Design the plate that closes the lower end of a desk leg and ties it to the foot. The leg is a 50 x 50 x 2 mm welded steel tube with a 46 mm bore, 2 mm inside corners and a seam bead near the middle of one side. Datum: the tube's end face, which stands on the foot. Four M6 bolts come up through the foot on a 32 mm square and reach 7.5 mm above the datum. On the leg's axis an M6 x 16 countersunk screw (ISO 10642) goes up into a 28 mm round post that stands on the plate; its head may not stand proud, as the foot is flat there. The leg brings down 560 N and a bending moment of 60 N m. The leg must stand square on the foot. We build 40,000 legs a year.

Bending decides the joint: 60 N m over the 41 mm from the far bolts to the tube's opposite face is 1.46 kN, or 730 N a bolt. A plate of 6 mm S235 gives each M6 thread one diameter of length, so no nuts are needed inside the tube.

It is blanked 45.7 mm square, 0.3 under the bore, and welded in. A 2.5 mm bevel round the lower edge takes the weld, so the end can be ground flat and square afterwards. The threads are tapped after welding. The corners are rounded to 6 mm, well clear of the tube's, so that the walls of a tight tube can give. Each side has a lane 6 mm wide and 0.5 deep for the seam, so the plate fits whichever way it is turned. The centre hole is 6.6 mm, countersunk from below to 13.6 mm, which sinks the screw's head.

CAD program (OpenSCAD, mm):

```openscad
// Base plate.

$fn = 96;

M6 = 6;
M6_HOLE = 6.6;
FOOT_BOLTS = 32;
FOOT_BOLT_HOLES = [for (x = [-1, 1], y = [-1, 1]) [x * FOOT_BOLTS / 2, y * FOOT_BOLTS / 2]];
INNER = 50;
TUBE_WALL = 2;
TUBE_PLAY = 1;
// the weld lies in the bevel; countersink for ISO 10642 M6
BASE_T = 6;
BASE_PLAY = 0.3;
BASE_BEVEL = 2.5;
BASE_LANE = 6;
ANCHOR_SINK = 13.6;
BASE_SIDE = INNER - 2 * TUBE_WALL - BASE_PLAY;

eps = 0.01;

// clear of the corners, so that a tight tube's walls can give
module outline() {
    linear_extrude(BASE_T)
        offset(r = BASE_T)
            square(BASE_SIDE - 2 * BASE_T, center = true);
}

// 45 degree flanks that bevel the lower edges
module bevel() {
    bottom = BASE_SIDE - 2 * BASE_BEVEL;
    linear_extrude(BASE_T, scale = (bottom + 2 * BASE_T) / bottom)
        square(bottom, center = true);
}

module plate() {
    difference() {
        intersection() {
            bevel();
            outline();
        }

        // lanes for the tube's seam
        for (a = [0 : 90 : 270])
            rotate(a)
                translate([BASE_SIDE / 2, 0, BASE_T / 2])
                    cube([TUBE_PLAY, BASE_LANE, BASE_T + 2 * eps], center = true);

        for (p = FOOT_BOLT_HOLES)
            translate([p[0], p[1], -eps])
                cylinder(d = M6, h = BASE_T + 2 * eps);

        // countersunk anchor hole, open to the underside
        translate([0, 0, -eps]) {
            cylinder(d = M6_HOLE, h = BASE_T + 2 * eps);
            cylinder(r1 = ANCHOR_SINK / 2 + eps, r2 = 0, h = ANCHOR_SINK / 2 + eps);
        }
    }
}

plate();
```
